This panel carries a forklift's power electronics on its bulkhead and spreads their heat. Coordinates are x from the truck's centre, z from the floor.

- M8 threads in the bulkhead: x −483 and 243, z 897 and 1,298.
- Keep within x −505 to 280, z 880 to 1,330; a shelf crosses just above, at 1,334.
- Units, width × height at centre: inverters 165×230 at (−90, 1015) and (130, 1015), 125×180 at (−265, 1000); contactors 60×110 at (−385, 1000) and (−458, 1000); fuse box 120×64 at (−420, 1102); computer 190×150 at (−365, 1220); controller 110×130 at (−195, 1220); converter 130×110 at (−55, 1220); relay 36×110 at (32, 1220).
- M5 screws enter 7 mm, 8 mm inside each corner; units up to 60 wide have one at each end, on centre.
- Circuit board at (135, 1225): M3 pillars with 6 mm studs at ±74, ±44.
- Units weigh 15 kg; serviced from the front. 120 a year.

Heat and threads both favour a fairly thick aluminium plate. I use 8 mm 5052-H32: it carries heat away from the inverters into the whole surface, and at 750 × 425 mm weighs about 7 kg.

The thickness also suits the screws. M5 screws enter 7 mm and the board's studs 6 mm, so both find full thread and neither touches the bulkhead behind. No nuts are needed, and each unit can be changed from the front.

The blank is laser cut with 8 mm corner radii. Thirty-four M5 and four M3 threads are then drilled and tapped. Four 9 mm holes near the corners take the M8 screws, so the panel can be fitted out on a bench and hung as one assembly. It stays flat, because the bulkhead already gives it stiffness.

The part in CadQuery (millimetres):

```python
"""Electrical panel."""

import cadquery as cq

PANEL, PANEL_T, PANEL_SCREWS = (-495, 255, 885, 1310), 8, [(x, z) for x in (-483, 243) for z in (897, 1298)]
UNITS = {  # width, height and depth of each boxed unit
    "Traction inverter": (165, 230, 95), "Pump inverter": (165, 230, 95), "Steering inverter": (125, 180, 55), "Main contactor": (60, 110, 70),
    "Fuse box": (120, 64, 35), "Navigation computer": (190, 150, 65), "Safety controller": (110, 130, 90), "DC converter": (130, 110, 50),
    "Safety relay": (36, 110, 70), "Line contactor": (60, 110, 70)}
ON_PANEL = {"Traction inverter": (-90, 1015), "Pump inverter": (130, 1015), "Steering inverter": (-265, 1000), "Main contactor": (-385, 1000), "Line contactor": (-458, 1000),
            "Fuse box": (-420, 1102), "Navigation computer": (-365, 1220), "Safety controller": (-195, 1220), "DC converter": (-55, 1220), "Safety relay": (32, 1220)}
BOARD = (135, 1225)
BOARD_HOLES = [(u, v) for u in (-74, 74) for v in (-44, 44)]
CLEAR = {3: 3.4, 4: 4.5, 5: 5.5, 6: 6.6, 8: 9, 10: 11, 12: 13.5, 14: 15.5, 16: 17.5, 20: 22}


def grid(us, vs):
    return [(u, v) for u in us for v in vs]


def moved(points, centre):
    return [(u + centre[0], v + centre[1]) for u, v in points]


def unit_holes(name, centre=(0, 0)):
    """A boxed unit has a hole in each corner of its flange; a narrow one has two."""
    width, height, _ = UNITS[name]
    return moved(grid((8 - width / 2, width / 2 - 8) if width > 60 else (0,), (8 - height / 2, height / 2 - 8)), centre)


x0, x1, z0, z1 = PANEL

result = (
    cq.Workplane("XY")
    .box(x1 - x0, PANEL_T, z1 - z0, centered=False)
    .translate((x0, 0, z0))
    .edges("|Y")
    .fillet(8)
    .copyWorkplane(cq.Workplane("XZ"))
    .pushPoints(PANEL_SCREWS)
    .hole(CLEAR[8])
    .pushPoints([hole for name, centre in ON_PANEL.items() for hole in unit_holes(name, centre)])
    .hole(5)
    .pushPoints(moved(BOARD_HOLES, BOARD))
    .hole(3)
)
```
